- This part hangs from a buoy's pivot pin and carries the housing of a mooring swivel. Heights count from the pin's axis.
- The 25 mm pin runs across, between two cheeks 74 mm apart. Two plain bushes go into this part from its sides: 30 mm outside, 20 mm long, with 38 mm flanges.
- Below, from 30 mm down, sits a round swivel housing, 72 mm across with a 48 mm bore. Its top must be sealed here. Four M6 screws on a 60 mm circle, at 45° to the pin, come up through it and stand 14 mm proud.
- Inside the housing, everything deeper than 41 mm is taken.
- Load: 4.5 kN down, or the same pull horizontally with the housing against a stop at 30°.
- It is insulated from the hull and must carry its own protection in sea water: two 36 mm zinc buttons on M6 screws.
- Ten a year.

Most of its surfaces are round about the swivel's axis, so it is turned from 316 bar, 72 mm across like the housing. A spigot, 9 mm long, enters the 48 mm bore, centres the housing and carries a 2 mm O-ring. It ends 39 mm down, clear of the parts below.

Flats are then milled at 28 mm to each side of the middle. They leave 9 mm to each cheek: 8.5 mm for a bush's flange and 0.5 mm of play. A 30 mm cross bore takes both bushes. At 4.5 kN they bear 4500 / (2 x 20 x 25) = 4.5 MPa.

The top stands 24 mm above the pin, which leaves 9 mm of metal over the bore. Shear there is 4500 / (2 x 9 x 56) = 4.5 MPa.

Flats fore and aft, 33 mm out, seat the zinc buttons. Their blind M6 holes stop short of the cross bore. The four housing screws get 16 mm of thread.

The part in FreeCAD (millimetres):

```python
"""Yoke."""

import math

import FreeCAD as App
import Part
from FreeCAD import Vector


def circle_of(count, pitch_circle, first=0):
    angles = [math.radians(first + 360 * k / count) for k in range(count)]
    return [(pitch_circle / 2 * math.cos(a), pitch_circle / 2 * math.sin(a)) for a in angles]


PIVOT_BUSH_D = 30
SWIVEL_D, YOKE_TOP, YOKE_FLAT, YOKE_STEP, CASE_TOP = 72, 24, 28, -20, -30
CASE_BORE = 48
YOKE_SPIGOT = 9
CASE_SCREWS = circle_of(4, 60, 45)  # set wet in polysulphide, which fills their holes and keeps the sea from the threads
YOKE_SEAT, YOKE_ANODE_Z = 33, 2  # zinc buttons: their flats' distance from the middle, and their screws' height
PITCH = {3: 0.5, 4: 0.7, 5: 0.8, 6: 1, 8: 1.25, 10: 1.5, 12: 1.75, 16: 2}
RUN = 0.06  # comes off a spigot, piston or pin
CHAMFER = 0.8
GROOVE = {1.5: (1.2, 2.1), 2: (1.6, 2.8), 3.53: (2.8, 4.8)}  # cord: depth from the bore, width
UP = Vector(0, 0, 1)
NEAR = Vector(0, -1, 0)


def bore(at, along, d, depth):
    """A plain hole's cutter, which starts a little outside the part."""
    return Part.makeCylinder(d / 2, depth + 0.5, at - along * 0.5, along)


def tapped(at, along, d, depth):
    """The cutters of a blind hole that is tapped to its depth and drilled three pitches deeper."""
    core = Part.makeCylinder((d - PITCH[d]) / 2, depth + 3 * PITCH[d], at, along)
    return [bore(at, along, d, depth), core]


def rod(d, z0, z1):
    return Part.makeCylinder(d / 2, abs(z1 - z0), Vector(0, 0, min(z0, z1)))


def groove(bore_d, cord, z):
    """The ring that cuts a cord's groove at height z."""
    depth, width = GROOVE[cord]
    z0, z1 = z - width / 2, z + width / 2
    return rod(SWIVEL_D, z0, z1).cut(rod(bore_d - 2 * depth, z0, z1))


def rims(part, *circles):
    """The round edges about z of the given (diameter, height)."""
    rounds = [e for e in part.Edges if isinstance(e.Curve, Part.Circle)]
    return [
        e for e in rounds
        if any(abs(2 * e.Curve.Radius - d) < 1e-3 and (e.Curve.Center - Vector(0, 0, z)).Length < 1e-3 for d, z in circles)
    ]


def flats(half_width, z0, z1, turn=0):
    """The two blocks that cut a pair of flats."""
    block = Part.makeBox(2 * SWIVEL_D, SWIVEL_D, z1 - z0, Vector(-SWIVEL_D, half_width, z0))
    return [block.rotated(Vector(0, 0, 0), UP, turn + half_turn) for half_turn in (0, 180)]


YOKE_RING_Z = CASE_TOP - 4


def yoke_blank():
    part = rod(SWIVEL_D, CASE_TOP, YOKE_TOP)
    part = part.fuse(rod(CASE_BORE - RUN, CASE_TOP - YOKE_SPIGOT, CASE_TOP)).removeSplitter()
    part = part.makeChamfer(CHAMFER, rims(part, (SWIVEL_D, YOKE_TOP), (CASE_BORE - RUN, CASE_TOP - YOKE_SPIGOT)))
    return part.cut(groove(CASE_BORE, 2, YOKE_RING_Z))


part = yoke_blank()
for block in flats(YOKE_FLAT, YOKE_STEP, YOKE_TOP) + flats(YOKE_SEAT, YOKE_STEP, YOKE_TOP, 90):
    part = part.cut(block)

cutters = [bore(Vector(0, YOKE_FLAT, 0), NEAR, PIVOT_BUSH_D, 2 * YOKE_FLAT)]
for x, y in CASE_SCREWS:
    cutters += tapped(Vector(x, y, CASE_TOP), UP, 6, 16)
for side in (1, -1):
    cutters += tapped(Vector(side * YOKE_SEAT, 0, YOKE_ANODE_Z), Vector(-side, 0, 0), 6, 11)
for cutter in cutters:
    part = part.cut(cutter)

result = part.removeSplitter()
Part.show(result)
```
